People work beside this robot joint, and its drive electronics need a closure that they can bump into and a dealer can open. The joint is a barrel along X, 104.3 mm in radius at X 0, where its centre lies at Z −3, and 95 at X −116. It is cut off on a plane through X 2, Z −108 and X −108, Z 97, and the closure should continue its skin. A foam seal on the cut edge works at 2.7 mm.

Metal stops with M4 threads, all facing −X, stand at (−30, 0, −92), (−48, ±88, 0) and (−92, 0, 82). Leads loop out as far as X −86. IP54, indoors; 500 a year.

A domed shell with deep screw bosses, 500 times a year, calls for injection moulding. PC-ABS is tough enough for knocks. The shell is 2.5 mm thick.

The crown is a shallow sphere of 700 mm radius that ends at X −115.5, well clear of the leads. It meets the barrel's skin in a 7 mm radius, so there is no hard edge for people to hit there. The four screw recesses cut through this skin, and their mouths would be sharp where a hand can meet them, so these have a 1 mm radius.

The foam must not carry the screws' force. Four tubes therefore run down to the metal stops, 28 mm long, and 18 mm at the tip, where the shell is shallower. They hold the rim 2.7 mm off the housing as long as the screws are tightened to no more than 0.5 N m. That gives about 630 N, or 22 MPa on the 29 mm² of a tube's foot. The 2 N m that an M4 screw bears in metal would give 87 MPa and crush the tube, since PC-ABS yields at about 50 MPa. The heads sit in 8 mm wide recesses; three are open to the side, and the one at the tip is round. The screws need an O-ring under the head, because their holes lead into the sealed room. The recesses have 1° of draft, and their bosses meet the wall inside with a 1.25 mm radius.

CAD program (build123d, mm):

```python
"""Shoulder cover."""

import math
from build123d import *
from build123d.topology import SkipClean

class SHOULDER:
    """The sizes of the shoulder module."""

    name = "Shoulder"
    d = 186
    barrel_face = 104
    neck_face = 170
    ring_width = 14
    blend = 13
    wall = 7
    barrel = [(104, 93, 0), (0, 104.3, -3), (-116, 95, 0)]
    rim = [(2, -108), (-52, -3), (-108, 97)]
    dome = (-115.5, 55, 700)
    edge = 7
    fixings = [(0, -92, -58), (88, 0, -76), (0, 82, -110), (-88, 0, -76)]
    cover_screw = (4, 35)
    tip_screw = 25
    cover_grip = 28
    pillar = 30


class COVER_GASKET:
    """Closed-cell foam, squeezed by a third; 20 to 45% with the cover 0.5 off."""

    t = 2.7
    free = 4


SHOULDER_HEIGHT = 262
COVER_WALL = 2.5
COVER_FILLET = COVER_WALL / 2  # where two walls meet inside a cover
MOUTH_R = 1  # round the mouths of the screw recesses, which a hand can meet
DRAFT = 1
HEAD = {2: 3.8, 2.5: 4.5, 3: 5.5, 4: 7, 6: 10}  # ISO 4762
CLEARANCE = {2: 2.4, 2.5: 2.9, 3: 3.4, 4: 4.5, 6: 6.6}


def barrel_at(m, x):
    """Radius and shift of the barrel at x, on a parabola through its three rows."""
    weights = [math.prod((x - b[0]) / (a[0] - b[0]) for b in m.barrel if b is not a) for a in m.barrel]
    return [sum(w * row[k] for w, row in zip(weights, m.barrel)) for k in (1, 2)]


def barrel_body(m, inset=0.0, past=12):
    with BuildPart() as body:
        for x in (m.barrel[0][0] + past, 0, m.barrel[2][0] - past):
            radius, shift = barrel_at(m, x)
            with BuildSketch(Plane((x, 0, shift), x_dir=(0, 0.6, -0.8), z_dir=(1, 0, 0))):
                Circle(radius - inset)
        loft()
    return body.part


def rim_normal(m):
    """Square to the seam's chord, toward the cover."""
    (x0, z0), _, (x1, z1) = m.rim
    return Vector(z0 - z1, 0, x1 - x0).normalized()


def rim_circle(m):
    arc = Edge.make_three_point_arc(*[(x, 0, z) for x, z in m.rim])
    return arc.arc_center, arc.radius


def cover_side(m, offset=0.0):
    """All that lies on the cover's side of the seam, from offset on."""
    out, (a, _, b) = rim_normal(m), [Vector(x, 0, z) for x, z in m.rim]
    chord = Plane((a + b) / 2, x_dir=(0, 1, 0), z_dir=out)
    with BuildPart() as side:
        with BuildSketch(chord.offset(offset if m is SHOULDER else -0.9 * m.d)):
            Rectangle(2.5 * m.d, 3 * m.d)
        extrude(amount=2.5 * m.d)
        if m is not SHOULDER:
            centre, radius = rim_circle(m)
            with Locations(Plane(centre, x_dir=-out, z_dir=(0, 1, 0))):
                Cylinder(radius + offset, 3 * m.d, mode=Mode.SUBTRACT)
    return side.part


def domed_barrel(m, inset=0.0):
    x, z, radius = m.dome
    with BuildPart() as body:
        add(barrel_body(m, inset, 12 + inset))
        with Locations((x + radius, 0, z)):
            Sphere(radius - inset, mode=Mode.INTERSECT)
        fillet(body.faces().filter_by(GeomType.SPHERE)[0].edges(), m.edge - inset)
    return body.part


def fixing_plane(m, k):
    """On the seat of a cover screw: z toward the cover, x away from the barrel's axis."""
    y, z, seat = m.fixings[k]
    return Plane((seat, y, z), x_dir=(0, y, z), z_dir=(-1, 0, 0))


def cover_grip(m, k):
    """From a cover screw's seat to the end of its tube; the one at the cover's tip is shorter."""
    return m.cover_grip - (m.cover_screw[1] - m.tip_screw) * (k == 2)


def screw_pocket(m, k, wall=0.0):
    """The recess for a cover screw's head, open to the side where the barrel tapers; with wall, the boss round it."""
    width = HEAD[m.cover_screw[0]] + 1 + 2 * wall
    with BuildPart() as pocket:
        with BuildSketch(fixing_plane(m, k).offset(-COVER_WALL * bool(wall))):
            if k == 2:
                Circle(width / 2)
            else:
                with Locations((12, 0)):
                    SlotCenterToCenter(24, width)
        extrude(amount=m.d / 3, taper=-DRAFT)
    return pocket.part


def screw_tubes(m):
    """The tubes that carry the cover screws' force down to the lugs, and their holes."""
    hole, lean = CLEARANCE[m.cover_screw[0]] / 2, math.tan(math.radians(0.6))
    ends = [(cover_grip(m, k), fixing_plane(m, k).offset(-cover_grip(m, k))) for k in range(4)]
    return ([Solid.make_cone(hole + 1.7, hole + 1.7 + lean * grip, grip - 1, end) for grip, end in ends],
            [Solid.make_cone(hole + lean * grip, hole, grip, end) for grip, end in ends])


def cover_room(m):
    """The inside of a slanted cover, rounded where the screw bosses meet its wall."""
    hollow, bosses = domed_barrel(m, COVER_WALL), [screw_pocket(m, k, 1.8) for k in range(4)]
    with BuildPart() as room, SkipClean():
        add(hollow, clean=False)
        add(bosses, clean=False, mode=Mode.SUBTRACT)
    return room.part.fillet(COVER_FILLET, room.edges(Select.NEW))


def cover_skin(m):
    """The outside of a slanted cover, rounded where the screw recesses open into it."""
    pockets = [screw_pocket(m, k) for k in range(4)]
    with BuildPart() as skin:
        add(domed_barrel(m))
        add(cover_side(m, COVER_GASKET.t), mode=Mode.INTERSECT)
        with SkipClean():
            add(pockets, clean=False, mode=Mode.SUBTRACT)
    return skin.part.fillet(MOUTH_R, skin.edges(Select.NEW))


SHOULDER.at = Pos(0, 0, SHOULDER_HEIGHT) * Rot(180, 0, 0)
m = SHOULDER

skin, room, (tubes, holes) = cover_skin(m), cover_room(m), screw_tubes(m)
with BuildPart() as cover, SkipClean():
    add(skin, clean=False)
    add(room, clean=False, mode=Mode.SUBTRACT)
    add(tubes, clean=False)
    add(holes, clean=False, mode=Mode.SUBTRACT)

result = cover.part
```
